- Roof of a car servo; it holds the shafts' upper ends and mounts the servo. Datum: plan centre, top of the middle case z = 0, +x to the output.
- Chassis: M3 screws in rubber grommets, 5 mm holes open to the ends, 48 x 10 pattern; opening 41 x 20.5 below.
- Output, x = 9.5: bearing 10 x 2.5 from z = 10.9, up to 410 N sideways; above it an O-ring 6 x 0.8 on the 6 mm shaft. Horn hub from z = 15.9.
- Output wheel 16.6 across, z = 4 to 8. Its lug, 3 wide, radius 8, up to z = 10.4, points +x at neutral; stop it at ±96 degrees against 1.27 N m.
- Pin bushes, 4 x 1.3 with flange, seated at z = 11, x = -1 and -9.4: 140 N.
- Gears on the pins, to z = 10.6 and 0.1 of play: at x = -1, 14.2 across to z = 1.6, then 6.3, and 13.3 from z = 8.6; at x = -9.4, 13.6 across to z = 3.7, 9.6 to z = 7.2 and 5 above.
- Gear deck: oval 17.4 wide, end centres x = ±9.5, rim to z = 3; keep it aligned. O-ring 0.7 round it.
- Screws 1.7 at x = ±17.5, y = ±8, tips at z = 7.
- Label 8.2 x 16.6 x 0.1 on the roof, centred at x = -7.6.
- Splashes. 20,000 yearly.

One moulding in PA6-GF30 can form the flanges, gear room and every seat, so their positions come from one tool. It parts under the flanges, and walls carry 0.5 to 2 degrees of draft.

Alignment comes first. Five flats at each end of the skirt are 17.32 mm across and grip the deck's 17.4 mm rim. Four small ribs press the deck down by 0.05 mm.

The bearing's seat is 9.96 mm, a 0.04 mm press. Twelve flutes let its lands yield, so the boss doesn't crack. At 410 N the full projected area would see 16 MPa; the lands, about half the circle, see some 30.

Two blocks grown onto wall and roof stop the lug over 5.5 mm²: 196 N at stall, 36 MPa. They are cored to keep them from sinking.

The skirt stands 0.25 mm clear of the case below, on a foot round each screw, so the clamping force goes straight down. The pilots are 1.35 mm and 7.8 deep. The flanges are 2.4 mm thick, each with a rib.

CAD program (build123d, mm):

```python
"""Top case."""

import functools
import math
from build123d import *

CASE_L, CASE_W, CASE_R = 39, 20, 1.3
WALL = 1.2
DRAFT = 0.5
LEAD_IN = 0.3
END_X = (CASE_L - CASE_W) / 2  # the centres of the round ends of skirt, deck and gland, which pass inside the screws
ROOM_W, SEAT_PLAY = CASE_W - 2 * WALL, 0.2  # the inside of the skirt, and by how much the deck is narrower
NEST_W = ROOM_W - SEAT_PLAY
SCREW_X = 17.5
SCREW_Y = 8
PILOT_D = 1.35
SEAL_GLAND = 0.52
GLAND_W = 19.2
OUTPUT_X = 9.5
CENTRE_X, MOTOR_X = -1, -9.4
STOP_ANGLE = 96  # the hard stops, which only a horn turned by force meets, short of the potentiometer's 110
SEAM_GAP, FOOT_D = 0.25, 3.3  # the skirt stands clear of the middle case, on a foot round each screw
FLANGE_L, FLANGE_Z, FLANGE_TOP, FLANGE_R, COVE_R, TOP_COVE_R = 52.8, 5.1, 7.5, 1, 1, 0.5
MOUNT_X, MOUNT_Y, MOUNT_D, MOUNT_GAP = 24, 5, 5, 3.2
STEP_L, STEP_W, STEP_TOP = 38.6, 19.4, 8.8
HUMP_W, HUMP_DRAFT = 18.2, 2
SHELF_X, SHELF_TOP, SLOPE_X, ROOF_X, ROOF_TOP = -18.5, 10.1, -15, -12.3, 13.6
BARREL_D, BARREL_BLEND = 19.8, 3
BOSS_TIERS = ((13.2, 14.6), (11.8, 15.1))  # diameter and top
BOSS_TOP = BOSS_TIERS[-1][1]
RIB_W, RIB_TIP, RIB_ROOT = 1, 8.3, 9.7
GROOVE_R, GROOVE_PITCH, GROOVE_W, GROOVE_DEPTH, GROOVES, STRIP_W, GROOVE_MARGIN = 8.1, 2.5, 1.3, 0.3, 3, 3.8, 0.6
LABEL_X = -7.6
LABEL_L = 8.2
LABEL_W = 16.6
LABEL_RECESS = 0.15
EDGE_R = 0.2
CEILING, GEAR_ROOM_D = 12.3, 17.1
RIM_PRESS = 0.08  # on the diameter: flats in the skirt grip the deck's rim, so that bearings and pins stay in line
CLAMP_X, CLAMP_W, CLAMP_REACH, CLAMP_NIP = 4.6, 0.8, 7.7, 0.05  # four crush ribs, which hold the deck down in its rebate
PILOT_TOP = 7.8
STOP_L, STOP_Y, STOP_Z, STOP_CORE_D, STOP_CORE_Y = 3.2, 5.1, 8.4, 1.1, 6.8
FLUTES, FLUTE_W, FLUTE_DEPTH = 12, 1.2, 0.15
SHAFT_WAY_D = 6.3
SHAFT_GLAND_D = 7.3
SHAFT_GLAND_H = 1
TOP_PIN_SEAT = 1.65
BUSH_D = 4
BUSH_FLANGE = 0.3
BUSH_BOSS_D = 6
BUSH_PRESS, UPPER_BEARING_PRESS = 0.04, 0.04  # into plastic; the bushes are knurled as well, and the bearing keeps some of its clearance
END_PLAY = 0.1
BEARING_D = 10
BEARING_W = 2.5
RING_T = 0.55
UPPER_BEARING_Z = 10.9
GEARS_TOP = 10.6
TOP_BUSH_Z = GEARS_TOP + END_PLAY + BUSH_FLANGE
LUG_W = 3
UP = (Align.CENTER, Align.CENTER, Align.MIN)
SCREW_PLACES = [(sx * SCREW_X, sy * SCREW_Y) for sx in (-1, 1) for sy in (-1, 1)]


def level(z):
    return Plane.XY.offset(z)


def edges_at(builder, z):
    """The edges that lie flat at height z."""
    return ShapeList(e for e in builder.edges() if abs(e.bounding_box().min.Z - z) + abs(e.bounding_box().max.Z - z) < 1e-3)


def half_section(*points):
    """A polygon of (radius, height) to revolve about Z."""
    with BuildSketch(Plane.XZ) as section:
        Polygon(*points, align=None)
    return section.sketch


def oval(width, z=0):
    """An outline of that width inside the case, round at both ends."""
    with BuildSketch(level(z)) as outline:
        SlotCenterToCenter(2 * END_X, width)
    return outline.sketch


def bush_seat(depth):
    """The hole for a pin bush, from its mouth at z = 0 upward."""
    r = (BUSH_D - BUSH_PRESS) / 2
    with BuildPart() as seat:
        revolve(half_section((0, 0), (r + EDGE_R, 0), (r, EDGE_R), (r, depth), (0, depth)))
    return seat.part


@functools.cache
def top_case_skin():
    """The outside of the top case: skirt, flanges, stepped gear cover and output boss."""
    with BuildPart() as skirt:
        with BuildSketch(level(FLANGE_Z)):
            RectangleRounded(CASE_L, CASE_W + 0.1, CASE_R)
        extrude(amount=-FLANGE_Z, taper=DRAFT)
        with Locations((0, 0, FLANGE_Z)):
            Box(FLANGE_L + 2, CASE_W + 4, FLANGE_TOP - FLANGE_Z, align=UP)
        fillet([e for e in edges_at(skirt, FLANGE_Z) if abs(e.center().X) < CASE_L / 2 + 0.1 and abs(e.center().Y) < CASE_W / 2 + 1], COVE_R)
    with BuildPart() as body:
        with BuildSketch(level(FLANGE_Z)) as plan:
            RectangleRounded(FLANGE_L, CASE_W, FLANGE_R)
        extrude(plan.sketch, amount=FLANGE_TOP - FLANGE_Z, taper=DRAFT)
        extrude(plan.sketch, amount=SEAM_GAP - FLANGE_Z, taper=DRAFT)
        fillet(edges_at(body, FLANGE_TOP), EDGE_R / 2)
        add(skirt.part, mode=Mode.INTERSECT)
        with Locations(*SCREW_PLACES):
            Cylinder(FOOT_D / 2, SEAM_GAP, align=UP)

    with BuildPart() as hump:
        with BuildSketch(level(FLANGE_TOP)) as hump_plan:
            with Locations(((SHELF_X + OUTPUT_X) / 2, 0)):
                Rectangle(OUTPUT_X - SHELF_X, HUMP_W)
            with Locations((OUTPUT_X, 0)):
                Circle(BARREL_D / 2)
            fillet(hump_plan.vertices().group_by(Axis.X)[1], BARREL_BLEND)
        extrude(amount=ROOF_TOP - FLANGE_TOP, taper=HUMP_DRAFT)
        with BuildSketch(Plane.XZ):
            Polygon((SHELF_X, SHELF_TOP), (SLOPE_X, SHELF_TOP), (ROOF_X, ROOF_TOP), (SHELF_X, ROOF_TOP), align=None)
        extrude(amount=HUMP_W, both=True, mode=Mode.SUBTRACT)
        fillet([e for e in hump.edges() if e.bounding_box().min.Z > SHELF_TOP - 0.1 or e.center().X < SLOPE_X and e.center().Z > FLANGE_TOP + 0.1], EDGE_R)

    with BuildPart() as boss:
        for d, top in BOSS_TIERS:
            with BuildSketch(level(ROOF_TOP)):
                with Locations((OUTPUT_X, 0)):
                    Circle(d / 2)
            extrude(amount=top - ROOF_TOP, taper=HUMP_DRAFT)
            fillet(edges_at(boss, top), EDGE_R)

    # Round-bottomed rings, which end short of the roof's edges and leave a plain strip along its middle
    with BuildPart() as grooves:
        with BuildSketch(Plane.XZ):
            for r in (GROOVE_R + k * GROOVE_PITCH for k in range(GROOVES)):
                with BuildLine():
                    ThreePointArc((r, ROOF_TOP), (r + GROOVE_W / 2, ROOF_TOP - GROOVE_DEPTH), (r + GROOVE_W, ROOF_TOP))
                    Polyline((r + GROOVE_W, ROOF_TOP), (r + GROOVE_W, BOSS_TOP), (r, BOSS_TOP), (r, ROOF_TOP))
                make_face()
        revolve()
        with BuildSketch():
            Rectangle(CASE_L, HUMP_W - 2 * GROOVE_MARGIN, align=(Align.MAX, Align.CENTER))
            Circle(BARREL_D / 2)
            Rectangle(CASE_L, STRIP_W, align=(Align.MAX, Align.CENTER), mode=Mode.SUBTRACT)
        extrude(amount=BOSS_TOP, mode=Mode.INTERSECT)
        split(bisect_by=Plane.YZ.offset(LABEL_X + LABEL_L / 2 + 0.5 - OUTPUT_X))

    with BuildPart() as skin:
        add(body.part)
        with BuildSketch(level(FLANGE_TOP)):
            Rectangle(STEP_L, STEP_W)
        extrude(amount=STEP_TOP - FLANGE_TOP, taper=HUMP_DRAFT)
        fillet([e for e in edges_at(skin, FLANGE_TOP) if abs(abs(e.center().X) - STEP_L / 2) < 1e-3], TOP_COVE_R)
        fillet(edges_at(skin, STEP_TOP), EDGE_R)
        add(hump.part)
        add(boss.part)
        with Locations((OUTPUT_X, 0)):
            add(grooves.part, mode=Mode.SUBTRACT)
        with BuildSketch(level(ROOF_TOP - LABEL_RECESS)):
            with Locations((LABEL_X, 0)):
                RectangleRounded(LABEL_L + 0.2, LABEL_W + 0.2, 0.4)
        extrude(amount=1, mode=Mode.SUBTRACT)

        # A rib on each flange
        for side, root in ((-1, -SHELF_X - 0.2), (1, STEP_L / 2 - 0.4)):
            tip = FLANGE_L / 2 - 0.2
            with BuildSketch(Plane.XZ):
                Polygon(*[(side * x, z) for x, z in ((root, FLANGE_TOP), (tip, FLANGE_TOP), (tip - 0.1, RIB_TIP), (root, RIB_ROOT))][::side], align=None)
            extrude(amount=RIB_W / 2, both=True)

        # Open mounting holes
        with BuildSketch(level(FLANGE_Z - COVE_R)):
            with GridLocations(2 * MOUNT_X, 2 * MOUNT_Y, 2, 2):
                Circle(MOUNT_D / 2)
            with GridLocations(FLANGE_L, 2 * MOUNT_Y, 2, 2):
                Rectangle(MOUNT_D / 2, MOUNT_GAP)
        extrude(amount=STEP_TOP, mode=Mode.SUBTRACT)
    return skin.part


@functools.cache
def top_case_room():
    """All that the top case's core forms: gear room, seats, stops and screw pilots."""
    seat_r, seat_top = (BEARING_D - UPPER_BEARING_PRESS) / 2, UPPER_BEARING_Z + BEARING_W
    gland_top, stop_x, room_h = seat_top + SHAFT_GLAND_H, -LUG_W / 2 - STOP_L / 2, STEP_TOP - WALL - SEAL_GLAND
    with BuildPart() as upper:
        with BuildSketch(level(STEP_TOP - WALL)):
            with Locations(((SHELF_X + WALL + OUTPUT_X) / 2, 0)):
                RectangleRounded(OUTPUT_X - SHELF_X - WALL, HUMP_W - 2 * WALL, 0.6)
        extrude(amount=CEILING - STEP_TOP + WALL, taper=HUMP_DRAFT)
        with BuildSketch(Plane.XZ):
            Polygon((SHELF_X, SHELF_TOP - WALL), (SLOPE_X + WALL / 2, SHELF_TOP - WALL), (ROOF_X + WALL / 2, CEILING), (SHELF_X, CEILING), align=None)
        extrude(amount=HUMP_W, both=True, mode=Mode.SUBTRACT)
        extrude(oval(GEAR_ROOM_D, STEP_TOP - WALL), amount=CEILING - STEP_TOP + WALL, taper=DRAFT, mode=Mode.INTERSECT)
        with BuildSketch(level(STEP_TOP - WALL)):
            with Locations((OUTPUT_X, 0)):
                Circle(GEAR_ROOM_D / 2)
        extrude(amount=CEILING - STEP_TOP + WALL, taper=HUMP_DRAFT)

    with BuildPart() as room:
        # The skirt, with five flats at each end that grip the deck's rim
        extrude(oval(ROOM_W, SEAL_GLAND), amount=room_h, taper=DRAFT)
        grip = NEST_W - RIM_PRESS
        with BuildSketch(level(SEAL_GLAND)) as flats:
            Rectangle(2 * END_X + grip, grip)
            chamfer(flats.vertices(), grip / 2 * (1 - math.tan(math.pi / 8)))
        extrude(amount=room_h, taper=DRAFT, mode=Mode.INTERSECT)
        add(upper.part)

        # Bosses for the bushes and the upper bearing, with a rib through them
        for x, d, z in ((MOTOR_X, BUSH_BOSS_D, TOP_BUSH_Z), (CENTRE_X, BUSH_BOSS_D, TOP_BUSH_Z), (OUTPUT_X, 2 * (seat_r + WALL), UPPER_BEARING_Z)):
            with Locations((x, 0, z)):
                Cone(d / 2, d / 2 + 0.05, CEILING - z, align=UP, mode=Mode.SUBTRACT)
        with Locations(((MOTOR_X + OUTPUT_X) / 2, 0, TOP_BUSH_Z + LEAD_IN)):
            Box(OUTPUT_X - MOTOR_X, RIB_W, CEILING, align=UP, mode=Mode.SUBTRACT)

        # The two cored blocks, grown onto wall and roof, and turned so that the output gear's lug meets them flat
        for side in (-1, 1):
            with Locations(Location((OUTPUT_X, 0, STOP_Z), side * (STOP_ANGLE - 90))):
                with Locations((stop_x, side * (STOP_Y + CASE_W / 2) / 2)):
                    Box(STOP_L, CASE_W / 2 - STOP_Y, CEILING - STOP_Z, align=UP, mode=Mode.SUBTRACT)
                with Locations((stop_x, side * STOP_CORE_Y)):
                    Cone(STOP_CORE_D / 2, STOP_CORE_D / 2 - 0.05, CEILING - STOP_Z, align=UP)

        # Seats; the bearing's is fluted, so that its lands yield to the press and its boss doesn't crack
        with Locations((MOTOR_X, 0, TOP_BUSH_Z), (CENTRE_X, 0, TOP_BUSH_Z)):
            add(bush_seat(TOP_PIN_SEAT))
        with BuildPart(mode=Mode.PRIVATE) as bearing_seat:
            revolve(half_section((0, UPPER_BEARING_Z), (seat_r + LEAD_IN, UPPER_BEARING_Z), (seat_r, UPPER_BEARING_Z + LEAD_IN), (seat_r, seat_top),
                                 (seat_r - RING_T, seat_top), (SHAFT_GLAND_D / 2, seat_top + 0.2), (SHAFT_GLAND_D / 2, gland_top),
                                 (SHAFT_WAY_D / 2, gland_top), (SHAFT_WAY_D / 2, BOSS_TOP), (0, BOSS_TOP)))
            with BuildSketch(level(UPPER_BEARING_Z)):
                with PolarLocations(seat_r, FLUTES):
                    Rectangle(2 * FLUTE_DEPTH, FLUTE_W)
            extrude(amount=BEARING_W)
        with Locations((OUTPUT_X, 0)):
            add(bearing_seat.part)

        # Seal gland, crush ribs and screw pilots
        extrude(oval(GLAND_W), amount=SEAL_GLAND)
        with BuildSketch(level(SEAL_GLAND - CLAMP_NIP)):
            with GridLocations(2 * CLAMP_X, CLAMP_REACH + NEST_W / 2, 2, 2):
                Rectangle(CLAMP_W, NEST_W / 2 - CLAMP_REACH)
        extrude(amount=CEILING, taper=-DRAFT, mode=Mode.SUBTRACT)
        with Locations(*SCREW_PLACES):
            Cylinder(PILOT_D / 2, PILOT_TOP, align=UP)
            Cone(PILOT_D / 2 + LEAD_IN, PILOT_D / 2, LEAD_IN, align=UP)
    return room.part


with BuildPart() as case:
    add(top_case_skin())
    add(top_case_room(), mode=Mode.SUBTRACT)

result = case.part
```
